The large joint housings of a robot arm are open at the back, and a screwed plastic cap closes them. This part keeps dust and splashes out between the two (IP54).
- Housing rim: a round wall, 116 mm outside and 109 mm inside, cut off by a plane tilted 24.15° from square to its axis.
- Cap: its underside is parallel to the rim and stops 2.0 mm above it, measured square to the rim. The gap may vary by a few tenths. Seen along the housing's axis, the underside is a ring 111.2 mm inside and 117.6 mm outside.
- Locating ribs of the cap slide into the 109 mm bore with 0.15 mm of play, so nothing may stand into it. There are eight, about 1.5 mm thick, at 40°, 70°, 95° and 143° to either side of the rim's high end. They start at the cap's underside, so they pass the gasket too.
- The cap is thin plastic on three screws and must not be bent by the seal.
- The cap comes off for service.
- 15,000 a year.

Cut by a tilted plane, the round rim becomes an oval: 116/cos 24.15° = 127.1 mm long and 116 mm wide outside, 119.5 by 109 mm inside. Four notches aside, the gasket covers exactly that face, 3.5 mm wide at the sides and 3.8 mm at the ends. The cap presses on only part of this width: its underside begins 1.1 mm outside the bore, and the foam stands square to the tilted rim, so its squeezed top sits 0.8 mm toward the low end. That leaves a seal 2.4 mm wide at the sides, 1.7 mm at the high end and 3.5 mm at the low end, unbroken all round.

The notches leave the ribs free. Before the gasket is squeezed, its top leans 3 x sin 24.15° = 1.2 mm toward the low end. Near the high end a plain oval would therefore overhang the bore, and stand 0.8 mm in the way of the two ribs at 40° and 0.3 mm in the way of the two at 70°. So the inner edge has a notch at each of these four ribs, 1.2 mm deep and 5 mm wide, centred on the rib. That is much wider than the rib, because the lean also shifts the foam along the edge, by over 1 mm at the ribs at 70°. The notches take nothing from the seal widths above, but the notched end must then lie at the rim's high end.

Since the rim is flat in its own plane, a flat ring does the job. It is die cut from 3 mm foam sheet and needs no mould. In the 2.0 mm gap the foam closes by a third, so it still touches both sides if the gap grows by a few tenths. Solid rubber squeezed that far would push much harder on the cap between its three screws.

CAD program (build123d, mm):

```python
"""Large cap gasket."""

from types import SimpleNamespace as Sizes
from build123d import *

LARGE_PORT = Sizes(neck=57, seat=55.5, bore=50, band=11, screws=5.1, m=4, count=12)
LARGE = Sizes(
    name="Large", port=LARGE_PORT, r=58, seam=-62.5, rim=(8, 60), blend=(6, 36), crown=(55, 71),
    bore=54.5, floor=-24, deck=3, sleeve=45.5, deck_screws=49.5,
    # strain wave unit, size 25, with its crossed roller bearing
    gear=55, gear_face=-64, gear_seat=-30, gear_grip=24, gear_screws=51, race=44, brim=3.3,
    spline=42.5, spline_width=10, spline_screws=38.5, mesh=31.5, front_o_ring=(66.5, 1.3), rear_o_ring=(88, 1.5),
    # frameless motor and hollow shaft
    stator=42.5, air_gap=27, stack=(-21.5, -1.5), winding=3.5, rotor_seat=18, seal=(17.5, 21), cam_seat=16, key=(3, 8),
    bearing=(15, 21), brake_seat=14, shaft_bore=11.5, tube=(9.5, 11), tube_bearing=(12.5, 16), nose=-79.5,
    # brake, encoders and board
    clip=Sizes(width=1.5, root=13.3, lug=4.7),  # DIN 471, 28
    facing=20, spring=18.8, star=31.5, star_hub=18.5, brake_at=30.5, code=(17.5, 22), pilot=40, skirt=42.3, posts=41, cap_posts=(15, 5, 15),
    board=45, board_flat=36, cable_way=(33, 26), pad=(0, -29, 34, 14), bundle=2.8)
CAP = Sizes(wall=2.2, bead=2.3, overhang=0.8, gasket=3, squeezed=2.2, well=3.2, boss=5, washer=0.5)
GASKET_NOTCHES = Sizes(angles=(40, 70, 290, 320), deep=1.2, wide=5)  # for the cap's ribs near the rim's high end, at +x


def slanted(s, heights, lift=0.0):
    """The plane that stands at the two heights over a housing's far side and its port side."""
    low, high = heights
    return Plane((0, 0, (low + high) / 2 + lift), x_dir=(2 * s.r, 0, high - low), z_dir=(low - high, 0, 2 * s.r))


def gasket_ovals(s):
    """Half axes of a cap gasket's outside and inside."""
    return [(r / slanted(s, s.rim).z_dir.Z, r) for r in (s.r, s.bore)]


s = LARGE

outer, inner = gasket_ovals(s)
with BuildPart() as part:
    with BuildSketch():
        Ellipse(*outer)
        Ellipse(*inner, mode=Mode.SUBTRACT)
        for angle in GASKET_NOTCHES.angles:
            way = (Rot(0, 0, angle) * Pos(1, 0, 0)).position
            with Locations((inner[0] * way.X, inner[1] * way.Y)):  # where the rib passes the inner edge
                Rectangle(2 * GASKET_NOTCHES.deep, GASKET_NOTCHES.wide, rotation=angle, mode=Mode.SUBTRACT)
    extrude(amount=CAP.gasket)

result = part.part
```
